Two of these pins carry the swinging spring barrel of a robot's balancer, one in each bracket, and each takes 18.5 kN across its axis while the barrel rocks slowly. From the bracket's outer face inward, the pin passes through a 72 mm bore 40 mm deep and enters the 40 mm bore of a spherical plain bearing, whose inner ring lies between 41 and 69 mm and needs about 0.3 mm of end play; the hole behind it ends at 70 mm. The outer face has four M8 threads on a 92 mm circle, a plain cap with a 118 mm pocket 16 mm deep is later pressed over whatever stands on that face, and 400 pins are needed a year.

The pin is a short cantilever: the bearing's middle lies 14.3 mm beyond the pin's shoulder. On a 40 mm journal that gives 18,500 × 14.3 / 6,283 = 42 MPa, which 42CrMo4 carries easily. All working surfaces are round, so the pin is turned, with seat and journal in one chucking to keep them in line.

A 71.96 mm seat fills the bracket's bore and takes the side load, so the screws only hold the pin in. The seat ends 0.7 mm beyond the bracket's inner face, and its shoulder leaves the ring 0.3 mm of play. The 39.98 mm journal stops 1 mm short of the ring's far face, clear of the end of the hole.

The head is 16 mm thick. Its four screw heads are sunk 8 mm and lie flush under the cap. At 118.12 mm it is 0.12 mm larger than the pocket, which holds the cap by friction.

The model, in CadQuery:

```python
"""Trunnion pin. z runs inward from the outer face of its head, which lies 16 mm outside the bracket's outer face."""

import cadquery as cq

CLEARANCE = {3: 3.4, 4: 4.5, 5: 5.5, 6: 6.6, 8: 9, 10: 11, 12: 13.5, 16: 17.5}  # ISO 273 medium
COUNTERBORE = {4: 8, 5: 10, 6: 11, 8: 15, 10: 18, 12: 20, 16: 26}
LEAD_IN = 0.5
SLIP = 0.04

# maintenance-free spherical plain bearing GE40UK-2RS
BEARING_BORE = 40
BEARING_PROUD = 3  # how far the inner ring stands out of the outer one on each side

BRACKET_GAP = 370
BRACKET_THICK = 40
TRUNNION_SEAT = 72
THRUST_PLAY = 0.3
TRUNNION_BOSS = 181
TRUNNION_SHOULDER = 16 + BRACKET_GAP / 2 + BRACKET_THICK - TRUNNION_BOSS - BEARING_PROUD - THRUST_PLAY  # it locates the bearing's inner ring

# Steps (diameter, ends at z) from z = 0
HEAD, SEAT, JOURNAL = (118.12, 16), (TRUNNION_SEAT - SLIP, TRUNNION_SHOULDER), (BEARING_BORE - 0.02, 84)  # the cap is pressed onto its head

# Cap screws in the head
BOLT_CIRCLE = 92
BOLT_M = 8
BOLT_SUNK = 8

result = (
    cq.Workplane("XY")
    .circle(HEAD[0] / 2)
    .extrude(HEAD[1])
    .faces("|Z")
    .edges()
    .chamfer(LEAD_IN)
    .faces(">Z")
    .workplane()
    .circle(SEAT[0] / 2)
    .extrude(SEAT[1] - HEAD[1])
    .faces(">Z")
    .edges()
    .chamfer(LEAD_IN)
    .faces(">Z")
    .workplane()
    .circle(JOURNAL[0] / 2)
    .extrude(JOURNAL[1] - SEAT[1])
    .faces(">Z")
    .edges()
    .chamfer(LEAD_IN)
    .faces("<Z")
    .workplane()
    .polarArray(BOLT_CIRCLE / 2, 45, 360, 4)
    .cboreHole(CLEARANCE[BOLT_M], COUNTERBORE[BOLT_M], BOLT_SUNK)
)
```
